Each of the two jaw levers in a bag gripper swings on a fixed stud, which stands square on a 6 mm steel frame plate. Please design that stud. Both places take the same part, so we need 240 a year.

Heights are measured from the frame's front face. The plate has a 10 mm reamed hole. The lever's back lies at 9 mm and turns with the outer rings of two ball bearings of 10 mm bore. The rear inner ring starts at 9 mm, and its land is 13.8 mm in diameter. The stack of inner rings and spacers ends at 25 mm and must be clamped so that it stands still. M5 screws and hard washers, 18 mm wide and 1.5 mm thick, are in stock for both ends.

In the worst case, with one jaw blocked, the cylinder loads the stud sideways with 188 N at 22 mm and the link with 413 N at 30 mm.

This overhung pin is weakest where it steps down to the bearings, at 9 mm. If both loads line up, the moment there is 188 × 13 + 413 × 21 = 11,100 N mm. On a 10 mm pin with a 4.2 mm core hole that makes about 117 MPa, which C45 bears easily. The stud is turned from bar, bearing end first, then the spigot in a collet.

An 18 mm foot spreads the tilting load on the frame. It stops at 7 mm, 2 mm short of the lever. A 13 mm neck then carries the rear inner ring without reaching past its 13.8 mm land.

The seat is 9.99 mm, so bearings slide on by hand and the clamp keeps them from turning. It ends at 24.5 mm, half a millimetre below the stack, so the washer presses on the rings. The 9.97 mm spigot is 5.5 mm long for the same reason at the back. Both ends are tapped M5, 10.5 mm deep.

CAD program (build123d, mm):

```python
"""Pivot stud."""

from build123d import *

EDGE_BREAK = 0.5
LEAD_IN = 0.3
CORE = {3: 2.5, 4: 3.3, 5: 4.2, 6: 5, 8: 6.8}  # tap drills for metric threads
LEVER_T, LEVER_Z = 15, 9
LEVER_FACE = LEVER_Z + LEVER_T
SHIM_D, SHIM_T = 13, 1
STUD_SEAT_Z = LEVER_Z
STUD_TOP = LEVER_FACE + SHIM_T / 2
STUD_FOOT_D, STUD_FOOT_H, SPIGOT_D, SPIGOT_L = 18, 7, 9.97, 5.5
STUD_SEAT_D, STUD_TAP = 9.99, 10.5  # g6: the inner rings stand still
UP = (Align.CENTER, Align.CENTER, Align.MIN)
DOWN = (Align.CENTER, Align.CENTER, Align.MAX)


def stud_profile():
    spigot, foot, neck, seat = SPIGOT_D / 2, STUD_FOOT_D / 2, SHIM_D / 2, STUD_SEAT_D / 2
    return [(0, -SPIGOT_L), (spigot - EDGE_BREAK, -SPIGOT_L), (spigot, EDGE_BREAK - SPIGOT_L), (spigot, 0), (foot, 0),
            (foot, STUD_FOOT_H - EDGE_BREAK), (foot - EDGE_BREAK, STUD_FOOT_H), (neck, STUD_FOOT_H), (neck, STUD_SEAT_Z),
            (seat, STUD_SEAT_Z), (seat, STUD_TOP - LEAD_IN), (seat - LEAD_IN, STUD_TOP), (0, STUD_TOP)]


with BuildPart() as stud:
    with BuildSketch(Plane.XZ):
        Polygon(*stud_profile(), align=None)
    revolve(axis=Axis.Z)
    Hole(CORE[5] / 2)
    with Locations((0, 0, STUD_TOP)):
        Cylinder(5 / 2, STUD_TAP, align=DOWN, mode=Mode.SUBTRACT)
    with Locations((0, 0, -SPIGOT_L)):
        Cylinder(5 / 2, STUD_TAP, align=UP, mode=Mode.SUBTRACT)

result = stud.part
```
